The forearm of a welding robot turns in a crossed roller bearing, 100 × 150 × 20 mm, at the front of a cast aluminium barrel. Something has to hold that bearing's outer ring in and carry a 120 × 140 × 10 mm shaft seal in front of it.

Zero is the shoulder that the bearing sits against. The bearing ends at 20 mm. The barrel's 150 mm bore ends at 22 mm, in a flat face 180 mm across. The shaft is up to 120 mm in diameter here, and its flange, 148 mm across, begins at 37 mm and turns. The bearing's inner ring also turns, and reaches 124 mm in diameter.

The forearm tilts the bearing with up to 1,000 N m. There is grease behind the seal and welding dust in front. We need 200 a year, and it must come off again for a new seal.

A flanged ring does both jobs. It is turned from 6061-T6 tube, since the barrel is aluminium too and the ring only clamps, then drilled and painted.

Its spigot enters the barrel's bore by 2 mm and presses on the outer ring alone: the 134 mm bore stays 5 mm clear of the turning inner ring all round. As drawn it only just touches, since the bearing also lies 2 mm deep: shims behind the outer ring must bring it forward until the spigot presses on it before the flange meets the barrel. Sealant under the flange keeps the grease in. The spigot is 149.96 mm in diameter, so the seal runs true to the shaft. The seal's seat is 140 mm by 10 deep from the front. The front face lies at 36 mm, 1 mm short of the shaft's flange.

Eight M5 screws stand on a 165 mm circle, midway across the barrel's face and outside the 148 mm flange, so they can be reached with the forearm in place. The ring itself cannot pass that flange: for a new seal the forearm is drawn out with ring and bearing, and the ring leaves over the shaft's rear end once the shaft's gear and the bearing are off. The tilt puts 4 × 1,000/(8 × 0.165) = 3.0 kN on the worst one, under half of what an M5 is tightened to. Their heads are sunk 5 mm, with 9 mm of flange beneath.

CAD program (FreeCAD, mm):

```python
"""Retainer of the forearm's bearing (J4 is the axis on which the forearm turns). It is built along z, with its front toward +z; the brief's zero, the bearing's shoulder, lies at z = 204."""

import math
import FreeCAD as App
import Part
from FreeCAD import Vector


def polar(radius, angle, at=(0, 0)):
    return at[0] + radius * math.cos(math.radians(angle)), at[1] + radius * math.sin(math.radians(angle))


def circle_of(diameter, count, start=0, at=(0, 0)):
    return [polar(diameter / 2, start + 360 * k / count, at) for k in range(count)]


LEAD = 0.5  # lead-in chamfer
PLAY = 0.04  # of a spigot in its bore
CLEAR = {3: 3.4, 4: 4.5, 5: 5.5, 6: 6.6, 8: 9, 10: 11, 12: 13.5, 16: 18}
COUNTERBORE = {3: 6.5, 4: 8, 5: 10, 6: 11, 8: 15, 10: 18, 12: 20}
BARREL_FRONT = 226
BARREL_D = 180
J4_BEARING_X = 204
J4_RETAINER_FACE, J4_RETAINER_SCREWS = 240, circle_of(165, 8, 22.5)
J4_RETAINER = [(134, J4_BEARING_X + 20), (150 - PLAY, J4_BEARING_X + 20, LEAD), (150 - PLAY, BARREL_FRONT), (BARREL_D, BARREL_FRONT, LEAD), (BARREL_D, J4_RETAINER_FACE, 1),
               (140, J4_RETAINER_FACE, LEAD), (140, J4_RETAINER_FACE - 10), (134, J4_RETAINER_FACE - 10)]


def chamfered(profile):
    """The corners (diameter, level) of a turned profile; a third size on a corner is its chamfer."""
    corners = []
    for before, corner, after in zip(profile[-1:] + profile, profile, profile[1:] + profile):
        for d, level, *_ in (before, after) if len(corner) > 2 else ():
            part = corner[2] / math.hypot((d - corner[0]) / 2, level - corner[1])
            corners.append((corner[0] + (d - corner[0]) * part, corner[1] + (level - corner[1]) * part))
        corners += [corner] * (len(corner) == 2)
    return corners


def spun(profile):
    points = [Vector(d / 2, 0, level) for d, level in chamfered(profile)]
    half = Part.Face(Part.makePolygon(points + points[:1]))
    return half.revolve(Vector(0, 0, 0), Vector(0, 0, 1), 360)


def drilled(places, d, start, height):
    return [Part.makeCylinder(d / 2, height, Vector(x, y, start)) for x, y in places]


retainer = spun(J4_RETAINER)
counterbores = drilled(J4_RETAINER_SCREWS, COUNTERBORE[5], J4_RETAINER_FACE - 5, 5)
retainer = retainer.cut(counterbores)
screws = drilled(J4_RETAINER_SCREWS, CLEAR[5], J4_RETAINER_FACE - 5 - 10, 10)
retainer = retainer.cut(screws)

result = retainer.removeSplitter()
Part.show(result)
```
